- Joins a small solar panel's tray to its mast, so that the panel can be tilted by hand. Fitted once, at the works.
- Datum: the pin's axis, x = 0 at the outer face of the first lug.
- Tray lugs: x = 0 to 2 and 8.4 to 10.4, each with a hexagonal hole 2.94 mm across flats. The pin must sit fast in both.
- Mast: x = 2.2 to 8.2, with a round eye of 3.25 mm that turns on the pin.
- A rubber O-ring, 3 mm inside and 1 mm thick, sits in the mast from x = 2.2 to 3.5 and has to slip over the pin undamaged. It gives about 10 mN·m of friction.
- A body plate stands 2.3 mm outside the first lug. The tray's underside is 3.8 mm above the axis.
- 150,000 a year.

A plain headed pin does this job, and the fits give its size. The shank is 3 mm: 0.06 mm tight on the flats of both lugs, 0.25 mm loose in the mast, and right for the O-ring. It is 10.4 mm long and ends flush with the second lug. A 0.3 mm chamfer on its tip leads it through the rubber.

The head, 5 mm across and 1.2 mm thick, stops it at the first lug. That leaves 1.1 mm to the body plate and 1.3 mm under the tray.

The friction is too small to trouble plastic, so it is moulded in ABS, head and shank in one shot. It stands in the mould, which parts at the underside of the head, so that no seam runs along the shank to cut the rubber or upset the press fit. The shank has no draft, which would have made it tight in one lug and loose in the other. At 10.4 mm it is short enough to come out of a polished bore without, pushed by an ejector pin on its tip.

The model, in CadQuery:

```python
"""Hinge pin. It is fast in the tray's lugs and turns in the mast's eye, against the O-ring's friction.
Drawn along Z: z = 0, under the head, is the brief's x = 0, and +Z its +x."""

import math
import cadquery as cq

DRAFT = 1
LEAD_IN = 0.3
GAP = 0.2  # end play, between the mast and each lug
PEG_D = 3  # the shank
TRAY_LUG_T = 2
MAST_L = 6
HINGE_L = MAST_L + 2 * (GAP + TRAY_LUG_T)
HINGE_HEAD_D, HINGE_HEAD_H = 5, 1.2

tip = HINGE_HEAD_D / 2 - HINGE_HEAD_H * math.tan(math.radians(DRAFT))

pin = (
    cq.Workplane("XZ")
    .polyline([
        (0, -HINGE_HEAD_H),
        (tip - LEAD_IN, -HINGE_HEAD_H),
        (tip, -HINGE_HEAD_H + LEAD_IN),
        (HINGE_HEAD_D / 2, 0),
        (PEG_D / 2, 0),
        (PEG_D / 2, HINGE_L - LEAD_IN),
        (PEG_D / 2 - LEAD_IN, HINGE_L),
        (0, HINGE_L),
    ])
    .close()
    .revolve(360, (0, 0), (0, 1))
)

result = pin
```
